We need the outer support for a caster's mounting plate, two per tug, 80 a year. Take y along the tug from the caster's swivel axis, positive to the rear, x outward from that axis, and z from the ground.

The mounting plate's underside is at z 342. It reaches from y −75 to the rear and outward to x 234. The frame's floor, top at z 147, has a round hole of radius 222 about the axis for the swinging wheel, which leaves a strip only 27 wide outside it, to x 249. A cross wall closes the rear at y 223.

The caster is rated at 10 kN. About 6 kN of that comes down on this support, including the offset of the wheel. It stands in spray and slush and must join all three neighbours.

Strength hardly matters here: 6 kN on the 298 of top edge under the mounting plate, 10 thick, is 2 MPa. What matters is the floor, which is nearly cut through beside the wheel. So the support is an upright plate along the whole hole, from y 223 to −223, and it stiffens the 27 mm strip.

It is laser-cut from 10 mm S355, welded in and galvanised with the frame. A flat blank needs no bending.

Its inner face stands at x 224, 2 clear of the hole's edge, and its outer face is flush with the mounting plate at 234. The height is 195, from floor to plate. The top runs level toward a corner at y −85, 10 past the plate's front edge. From there it slopes down to a corner 103 high at the front, where it carries no caster plate. Both corners are rounded R20. That leaves the top level to y −79, 4 past the plate, and it drops less than 1 in the next 6, so there is room to end the weld.

The model, in FreeCAD:

```python
"""Rail, drawn flat: x runs along the tug, positive to the rear, with the caster's axis at x = -1577; y is the height from the ground, and z the thickness."""

import math

import FreeCAD as App
import Part
from FreeCAD import Vector

SLAB = 15
WEB = 10
BELLY_Z = 132
FLOOR_Z = BELLY_Z + SLAB
CROSS_WALL_Y = -1344
RAIL_END = -1800
CASTER_Y = -1577
CASTER_Z = 342


def outline(*points):
    """A flat face through (x, y) points; a third number rounds that corner."""
    corners = [Vector(p[0], p[1], 0) for p in points]
    bends = []
    for i, p in enumerate(points):
        corner = corners[i]
        if len(p) == 2:
            bends.append((corner,))
            continue
        r = p[2]
        back = (corners[i - 1] - corner).normalize()
        ahead = (corners[(i + 1) % len(corners)] - corner).normalize()
        half = back.getAngle(ahead) / 2
        start = corner + back * (r / math.tan(half))
        middle = corner + (back + ahead).normalize() * (r / math.sin(half) - r)
        end = corner + ahead * (r / math.tan(half))
        bends.append((start, middle, end))
    edges = []
    for bend, following in zip(bends, bends[1:] + bends[:1]):
        if len(bend) == 3:
            edges.append(Part.Arc(*bend).toShape())
        edges.append(Part.LineSegment(bend[-1], following[0]).toShape())
    return Part.Face(Part.Wire(edges))


def make_rail():
    y0 = CROSS_WALL_Y - WEB
    face = outline((y0, FLOOR_Z), (y0, CASTER_Z), (CASTER_Y - 85, CASTER_Z, 20), (RAIL_END, 250, 20), (RAIL_END, FLOOR_Z))
    return face.extrude(Vector(0, 0, WEB))


result = make_rail()
Part.show(result)
```
